An ultrasonic head stands upright in the open end of a stand's arm. Your part fills the space between them.

Datum: the arm's underside, heights up. The arm is acetal and 40 mm high. Its opening is 70.4 mm in diameter up to 7 mm, widens to 90 mm by 11 mm, and is 94.4 mm from 34 mm to the top. One side is cut away over 58 mm for the full height.

The head is 50 mm in diameter, weighs 0.55 kg and is lowered in from above. Its flat underside has a 20 mm central hole, with two key holes reaching out to 17 mm radius that should stay open. A 12 mm shaft passes down through the middle.

The head must not tip or slip out sideways, and must lift out without tools. Wiped with ethanol. 1,500 a year.

Head and arm are both round, so this is a turned ring. Acetal does not scratch the head and bears ethanol.

Two places guide it. The 94 mm rim, 6 mm thick, lies in the top recess and carries the weight. The 70 mm foot stands in the lower opening. Both have 0.4 mm of play, and with guidance at top and bottom the ring cannot tip. The foot is wider than the 58 mm gap, so it cannot leave sideways.

The head's bore is 50.4 mm and 29 mm deep, which limits its lean to about 0.8° (0.4 / 29). The head stands on a shoulder 11 mm above the underside. The hole through the shoulder is 40 mm, so it leaves the key holes open and carries the head's outer 5 mm. Chamfers of 0.8 mm at the bore's mouth and the foot guide both parts in. No fastener is needed: weight holds everything.

The part in OpenSCAD (millimetres):

```openscad
// Insert ring.

$fn = 96;

ring_d = 94;
ring_t = 6;
ring_step = [78, 6];      // diameter, height
ring_play = 0.4;
ring_body_d = 70;
ring_h = 40;
ring_lip = [40, 11];      // diameter, height
ring_chamfer = 0.8;
converter_d = 50;

seat = converter_d + ring_play;
under = ring_h - ring_t;

// Revolves corners [diameter, z] about z.
module turned(corners) {
    rotate_extrude()
        polygon([for (c = corners) [c[0] / 2, c[1]]]);
}

turned([
    [ring_lip[0], 0],
    [ring_body_d - 2 * ring_chamfer, 0],
    [ring_body_d, ring_chamfer],
    [ring_body_d, under - ring_step[1]],
    [ring_step[0], under - ring_step[1]],
    [ring_step[0], under],
    [ring_d, under],
    [ring_d, ring_h - 0.5],
    [ring_d - 1, ring_h],
    [seat + 2 * ring_chamfer, ring_h],
    [seat, ring_h - ring_chamfer],
    [seat, ring_lip[1]],
    [ring_lip[0], ring_lip[1]]
]);
```
